Over each battery bay of a 50 t transfer cart, the deck needs a section that lets the cells in and the charging gas out. Taking the bay's centre as datum, the section reaches 800 mm each way along the cart and 490 mm each way across it; its inboard edge meets a trough plate whose edge slopes at 30 degrees, a 920 by 800 mm lid with 30 mm corners lies flush in the middle, the ledge bars under the lid reach 430 mm out across the cart, upright plates stand under the deck from 469 mm, and the cell tray reaches 351 mm. It carries people and gets wet now and then, at least 130 cm² must stay open for gas with the lid shut, and 40 are needed a year.

Gas has to get out with the lid closed, and water that comes in the same way must miss the cells. That leaves the strip between the ledge at 430 mm and the upright plates at 469. Slots 14 mm wide, centred at 447, fit there and drip well outside the tray. Each is 90 long and opens 12.2 cm², so twelve give 146 cm². Eight lie outboard and four inboard.

The plate is S235, 9.53 thick, so the lid can be cut from the same stock and lie flush. All openings are laser cut with the outline. The lid's opening is 923 by 803 mm, a gap of 1.5 mm all round, with corners of 31.5 mm to keep the gap even.

The inboard edge is undercut at 30 degrees to butt on the trough plate. At 1,600 by 980 mm the piece is simple to cut and handle flat.

Smooth steel under plain paint is slippery when wet, and people walk on it. So the top gets a non-slip top coat, with grit in the paint, once the welding is done. The grit is kept out of the slots and the gap round the lid, which get plain paint. The lid is walked on too, so its designer is asked for the same coat on its top.

CAD program (build123d, mm):

```python
"""Hatch deck; its top gets gritted paint after welding."""

import math
from functools import cache
from build123d import *

T10 = 9.53
WIDTH = 3600
TROUGH_R, TROUGH_HALF = 1640, 30
TROUGH_W = 2 * TROUGH_R * math.sin(math.radians(TROUGH_HALF))
DECK_EDGE = TROUGH_W / 2
DECK_SEAM = 800
BAY_Y = 1310
HATCH_L, HATCH_W, HATCH_R, HATCH_GAP = 920, 800, 30, 1.5
GAS_L, GAS_W, GAS_PITCH, GAS_Y = 90, 14, 115, 447  # 146 cm2 a bay let the charging gas out (EN 62485-3); rain falls past the tray
GAS_VENTS = [((k - (count - 1) / 2) * GAS_PITCH, s * GAS_Y) for s, count in ((1, 8), (-1, 4)) for k in range(count)]
CUT = Mode.SUBTRACT


def oblong(x0, x1, y0, y1, mode=Mode.ADD):
    with Locations(((x0 + x1) / 2, (y0 + y1) / 2)):
        Rectangle(x1 - x0, y1 - y0, mode=mode)


def trough_bevel(y):
    """Undercuts a deck plate's edge, so that it butts on the trough's."""
    split(bisect_by=Plane((0, y, T10), (1, 0, 0), Vector(0, 1, 0).rotate(Axis.X, TROUGH_HALF)))


@cache
def make_hatch_deck():
    with BuildPart() as plate:
        with BuildSketch():
            oblong(-DECK_SEAM, DECK_SEAM, DECK_EDGE - BAY_Y, WIDTH / 2 - BAY_Y)
            RectangleRounded(HATCH_L + 2 * HATCH_GAP, HATCH_W + 2 * HATCH_GAP, HATCH_R + HATCH_GAP, mode=CUT)  # way to the cells
            with Locations(*GAS_VENTS):
                SlotOverall(GAS_L, GAS_W, mode=CUT)
        extrude(amount=T10)
        trough_bevel(DECK_EDGE - BAY_Y)
    return plate.part


result = make_hatch_deck()
```
